The flat underside of a 3 m wing has a skin of 0.6 mm birch, in two halves that meet at the wing's middle, that would ripple if left unsupported. Measured from the leading edge, it lies free between the spar at 152 mm and the trailing edge strip at 318 mm; ribs cross it at most 112 mm apart and may be notched. The stiffener covers the inner wing, which ends at the ailerons, 777 mm to each side of the middle. A 4 g pull stretches this side by the equivalent of 25 MPa in spruce at the wing's middle, and a hard landing presses it with about a third of that. Each wing needs three, so 120 are made a year.

A plain strip of spruce, 3 × 5 mm, planed and sawn to length, is enough. Spruce stretches with the wing's wood and glues well to it. The 25 MPa runs along the grain, where spruce is strongest.

The strip stands on edge, with its 3 mm face on the skin and its 5 mm height across the skin's bending. Upright, it is (5/3)² = 2.8 times as stiff as it would be lying flat, and it needs only a narrow notch in each rib.

Three strips divide the free 166 mm into bays of about 41 mm. That raises the load at which the veneer ripples more than tenfold.

At 1,554 mm the strip runs in one piece from aileron to aileron. It therefore also bridges the joint between the left and right skins.

The model, in CadQuery:

```python
"""Lower wing stringer. Origin in the strip's own middle: x aft, y up from the skin, z along the span."""

import cadquery as cq

SPAN = 3000
ROOT_RIB_T = 18
RIB_T = 6
STIFFENER_W = 3
STIFFENER_H = 5
BOLT_Y = 45
ROOT_Y, TIP_Y = BOLT_Y + ROOT_RIB_T / 2, SPAN / 2 - RIB_T
BAY = (TIP_Y - ROOT_Y - RIB_T) / 2
INNER_CAP_L = 2 * (TIP_Y - BAY)


def make_skin_stringer(length):
    return cq.Workplane("XY").box(STIFFENER_W, STIFFENER_H, length)


result = make_skin_stringer(INNER_CAP_L)
```
